Sets the distance between roller and die in a hand tube bender. It slides without turning, while a nut turns round it. Datum: the end face of the yoke's boss.

- Yoke: socket of 12 mm, 14 mm deep, whose floor can take thrust. An M6 set screw enters from the side, 6 mm inside the face.
- Nut: 21.5 mm long, to be threaded to match this piece. Its near face moves from 0 to 84 mm from the datum.
- Behind the nut: a blind bore of 17 mm, whose floor is 105 mm from the datum when the nut stands at 0.
- Load: 7.5 kN of compression, which must not turn the nut.
- Greased, with swarf about. 3,000 a year.

Holding 7.5 kN without a lock calls for a small lead angle. Tr16x3, whose pitch lies between the standard 2 and 4 mm, has atan(3 / (π x 14.5)) = 3.8°, against a friction angle of 5.7° at a coefficient of 0.1. Its 16 mm crest also passes the 17 mm bore. The core of 12.5 mm carries the thrust at 61 MPa, so plain C45 will do, turned from bar and blackened.

The threaded length is 102 mm. With the nut at 84 mm there are still about 18 mm in it, and with the nut at 0 the tail stops 3 mm short of the bore's floor. Both ends of the thread are chamfered by 2 mm.

The spigot is 11.95 mm by 14 mm and bottoms in the socket. Its end face, about 84 mm² inside the chamfer, takes 89 MPa. A milled flat, 7 mm wide and 1 mm deep, receives the set screw, which therefore only has to stop the screw from turning or pulling out.

The part in CadQuery (millimetres):

```python
"""Screw."""

from math import radians, tan
import cadquery as cq

DRAFT = 2
CHAMFER = 0.8
SET_SEAT_W = 7
SET_SEAT_DEPTH = 1
SCREW_D, LEAD, FLANK, SCREW_L = 16, 3, 15, 102  # Tr16x3, which locks itself
SCREW_ROOT_D = 12.5
SCREW_ROOT_W = 1.2
SPIGOT_D, SPIGOT_L, SPIGOT_PLAY, THREAD_CHAMFER = 12, 14, 0.05, 2  # the spigot's end takes the thrust on the socket's floor
SPIGOT_SET_AT = 6


def run(height, angle=DRAFT):
    """How far a sloping wall moves over a height."""
    return height * tan(radians(angle))


def thread_turns(crest_d, root_d, root_w, start, length):
    """The groove of a right-hand trapezoidal thread along Z, turn by turn."""
    root, mouth = root_d / 2, crest_d / 2 + (0.2 if crest_d > root_d else -0.2)
    mouth_w = root_w + 2 * run(abs(mouth - root), FLANK)
    path = cq.Wire.makeHelix(LEAD, LEAD, root)
    turn = (
        cq.Workplane("XZ")
        .polyline([(root, -root_w / 2), (mouth, -mouth_w / 2), (mouth, mouth_w / 2), (root, root_w / 2)])
        .close()
        .sweep(path, isFrenet=True)
    )
    return [turn.translate((0, 0, start + k * LEAD)) for k in range(-1, int(length / LEAD) + 2)]


spigot = cq.Workplane("XY").circle((SPIGOT_D - SPIGOT_PLAY) / 2).extrude(-SPIGOT_L).faces("<Z").edges().chamfer(CHAMFER)
screw = (
    cq.Workplane("XY")
    .circle(SCREW_D / 2)
    .extrude(SCREW_L)
    .edges("%CIRCLE")
    .chamfer(THREAD_CHAMFER)
    .union(spigot)
)
for turn in thread_turns(SCREW_D, SCREW_ROOT_D, SCREW_ROOT_W, 0, SCREW_L):
    screw = screw.cut(turn)
set_seat = (
    cq.Workplane("XY")
    .box(SPIGOT_D, SPIGOT_D, SET_SEAT_W, centered=(False, True, True))
    .translate((SPIGOT_D / 2 - SET_SEAT_DEPTH, 0, -SPIGOT_SET_AT))
)
screw = screw.cut(set_seat)

result = screw
```
